- Holds the end of a toothed drive belt down in its anchor, so that the teeth can't climb out.
- The anchor is a block 40 long (along the belt) and 45 wide, with gaps for the belt's teeth across its top. M5 threads lie 12 and 28 from one end, 16 either side of the middle.
- The belt is 25 wide and runs down the middle. Its back stands 1.74 mm above the block.
- Belt pull: up to 955 N, reversing at every stroke.
- Dry indoor air; taken off whenever a belt is changed.
- 1,200 a year, four to each robot.

The tooth gaps take the pull; this piece only has to press. A flat plate is enough: 5 mm S235, laser-cut and zinc plated, with no machining.

It is 36 × 45 mm, as wide as the anchor and 2 mm short of it at each end. The four 5.5 mm holes match the anchor's threads and clear the belt's edges by 0.75 mm. Because the belt stands proud of the block, the screws' whole force goes into the belt.

For thickness, take the screws, which bend the plate over the belt far harder than its teeth can. Tightened to 1 N·m, each M5 screw pulls about 1 kN (1 N·m / (0.2 × 5 mm)). With 4 kN spread over 25 mm between screws 32 apart, the bending moment is 19.5 N·m. A section of 36 × 5 then sees 130 MPa, and S235 yields at 235. The usual 5 N·m for M5 would bring 650 MPa and bend the plate, so the screws must be tightened to 1 N·m only, with medium threadlocker to keep them there. Their 4 kN is still four times the belt's whole pull. The corners are rounded to 3 mm for the fitter's fingers. The plate is symmetrical, so it can't be fitted the wrong way round.

CAD program (CadQuery, mm):

```python
"""Belt cap, drawn in its place on the anchor: x from the anchor's end, y from its middle, z up from its underside, 12 below its top."""

import cadquery as cq

CLEARANCE = {5: 5.5}
BELT_BACK, BELT_LAND = 1.17, 0.57  # HTD 5M
ANCHOR_L, ANCHOR_W, ANCHOR_H, CAP_T = 40, 45, 12, 5
ANCHOR_PITCH_LINE = ANCHOR_H + BELT_LAND
CAP_Z = ANCHOR_PITCH_LINE + BELT_BACK
CAP_SCREWS = [(12, -16), (12, 16), (28, -16), (28, 16)]  # ISO4762 M5x16

cap = (
    cq.Workplane("XY", origin=(ANCHOR_L / 2, 0, CAP_Z))
    .rect(ANCHOR_L - 4, ANCHOR_W)
    .extrude(CAP_T)
    .edges("|Z")
    .fillet(3)
    .faces(">Z")
    .workplane(origin=(0, 0, CAP_Z + CAP_T))
    .pushPoints(CAP_SCREWS)
    .hole(CLEARANCE[5])
)

result = cap
```
